Each finger of an air-driven glove has a rubber bellows on its back, and this part brings the air into it. The bellows ends in a plain cuff of 12.3 mm bore and 14.2 mm outside. A split ring, 7 mm long with a 14.4 mm bore, closes round the cuff. Measured from the ring's middle toward the bellows, the cuff starts at −2.3 mm and the first fold at +3.5 mm. A polyurethane tube, 4 mm bore and 6 mm outside, arrives on the axis from behind. Pressure reaches 135 kPa in proof, which pushes the part out with 16 N; suction of 60 kPa pulls it in. The joint must stay tight while the finger moves, and 200,000 are needed a year.

The ring can do the holding if the part is thicker on both sides of it. Inside the bellows, 0.5 mm past the ring, a shoulder of 13.7 mm stretches the first fold by 11%. With the rubber over it, it measures more than 15 mm and cannot pass the 14.4 mm ring, so pressure cannot blow it out. Behind the ring, a 15.8 mm flange stops it when suction pulls.

Between them is a land of 12.7 mm. The cuff goes on with 3% of stretch, is bonded there with cyanoacrylate, and swells to about 14.5 mm, so the ring also squeezes it.

The tube goes on a 6.5 mm long barb, 5 mm over its sharp shoulder. The air way is 2.2 mm at its mouth and opens into a 10 mm bore, which keeps the walls even for moulding. ABS bonds well and is stiff enough at this size. A pin on a slide cores the air way.

CAD program (FreeCAD, mm):

```python
"""Inlet nipple."""

import math
import FreeCAD as App
import Part
from FreeCAD import Vector


def pattern(corners):
    """A flat face from its corners (u, v) or (u, v, radius)."""
    spots, rounds = [Vector(c[0], c[1], 0) for c in corners], []
    for k, spot in enumerate(spots):
        a, b = (spots[k - 1] - spot).normalize(), (spots[(k + 1) % len(spots)] - spot).normalize()
        radius, half = (*corners[k], 0)[2], a.getAngle(b) / 2
        if radius:
            setback = radius / math.tan(half)
            middle = (a + b).normalize() * (radius * (1 / math.sin(half) - 1))
            rounds.append((spot + a * setback, spot + middle, spot + b * setback))
        else:
            rounds.append((spot,))
    edges = []
    for before, corner in zip([rounds[-1], *rounds], rounds):
        edges.append(Part.LineSegment(before[-1], corner[0]).toShape())
        if len(corner) > 1:
            edges.append(Part.Arc(*corner).toShape())
    return Part.Face(Part.Wire(edges))


NECK_D = 14.6
BELLOWS_BORE = 12.3
COLLAR_BORE = NECK_D - 0.2
COLLAR_W = 7
LID_PLAY = 0.1
CUFF_END = 2.3
CUFF_LAND = 12.7
CUFF_BARB = 13.7
CUFF_CONE = 2
NIPPLE_BORE = 10
NIPPLE_FLANGE = (15.8, 1.3)
TUBE_BORE = 4
BARB_D, BARB_NECK, BARB_L, BARB_CONE, AIR_BORE = 5, 4.3, 6.5, 3.2, 2.2  # behind its sharp shoulder a tube holds some 30 N


def barb(y, length=BARB_L):
    """Half section (radius, y) of a barb for 4 mm bore, from its root at y to its tip."""
    shoulder = y + length - math.copysign(BARB_CONE, length)
    return [(BARB_NECK / 2, y), (BARB_NECK / 2, shoulder), (BARB_D / 2, shoulder), (TUBE_BORE / 2 - 0.1, y + length)]


NIPPLE_FACE = -COLLAR_W / 2 - LID_PLAY
NIPPLE_SEAT, CUFF_BARB_Y = NIPPLE_FACE - NIPPLE_FLANGE[1], COLLAR_W / 2 + 0.5


def spigot():
    """Half section (radius, y) of a flange and what a cuff is pushed on. The cuff is bonded to the land with cyanoacrylate, and the collar grips it there;
    the barb stretches the first fold by a tenth, and can't pass the collar."""
    flange, hub, bore, tip = NIPPLE_FLANGE[0] / 2, COLLAR_BORE / 2 - LID_PLAY, NIPPLE_BORE / 2, CUFF_BARB_Y + CUFF_CONE
    return [(flange, NIPPLE_SEAT + 0.15, 0.4), (flange, NIPPLE_FACE - 0.1), (hub, NIPPLE_FACE), (hub, -CUFF_END), (CUFF_LAND / 2, -CUFF_END), (CUFF_LAND / 2, CUFF_BARB_Y),
            (CUFF_BARB / 2, CUFF_BARB_Y), (BELLOWS_BORE / 2 - 0.2, tip), (bore + 0.06, tip), (bore - 0.06, NIPPLE_FACE + 0.1, 0.5)]


profile = [(AIR_BORE / 2, NIPPLE_SEAT - BARB_L), *barb(NIPPLE_SEAT, -BARB_L)[::-1], *spigot(), (AIR_BORE / 2 + 0.1, NIPPLE_FACE + 0.1)]

result = pattern(profile).revolve(Vector(0, 0, 0), Vector(0, 1, 0), 360)
Part.show(result)
```
